Standard hobby servos have loose 4.4 mm ear holes, each slit open to the ear's end. In this robot arm the servo must sit true on M3 screws, which come from above through a 3 mm plate lying on the ear. No tool reaches the underside. Design a threaded piece for each hole.

- Ear: 2.5 mm thick, glass-filled nylon. The screw must pull it hard against the plate.
- Under the ear, a flat wall stands 3.7 mm from the hole's axis on one side, and the servo case 4.55 mm on the other.
- The neighbouring hole is 10 mm away, along the wall.
- The piece must stay in the ear while the servo is slid into place.
- Screw torque: 0.15 N m, about 250 N of pull. Sideways load: 23 N.
- 2,400 a year.

The wall under the ear can do the work of a spanner. A hexagon 7 mm across flats leaves 0.2 mm to it, while its corners reach 4.04 mm, so the insert can't turn when the screw is tightened. Two hexagons side by side still clear each other by 1.9 mm.

Hexagon brass bar gives that flange without milling; the rest is turned and tapped M3. The flange is 2 mm thick.

The body is 4.5 mm across, 0.1 mm over the hole. The slit ear springs open and grips it, which centres the screw and holds the insert during assembly. The body is 2.3 mm long and stops 0.2 mm short of the ear's top, so the screw clamps the ear and not the brass. Together they give 4.3 mm of thread. A 0.3 mm chamfer starts the press fit.

CAD program (CadQuery, mm):

```python
"""Ear insert. Tapped M3, from hexagon bar."""

import math
import cadquery as cq

M3 = 3
SERVO_HOLE, SERVO_EAR_T = 4.4, 2.5
EAR_INSERT_D, EAR_INSERT_L = SERVO_HOLE + 0.1, SERVO_EAR_T - 0.2  # a tapped eyelet, pressed into the slit ear: it centres the servo on its screw
EAR_INSERT_AF, EAR_INSERT_T = 7, 2  # its hexagon flange
BUSH_CHAMFER = 0.3

result = (
    cq.Workplane("XY")
    .polygon(6, EAR_INSERT_AF / math.cos(math.pi / 6))
    .extrude(EAR_INSERT_T)
    .faces(">Z")
    .workplane()
    .circle(EAR_INSERT_D / 2)
    .extrude(EAR_INSERT_L)
    .faces(">Z")
    .edges()
    .chamfer(BUSH_CHAMFER)
    .faces(">Z")
    .workplane()
    .hole(M3)
)
```
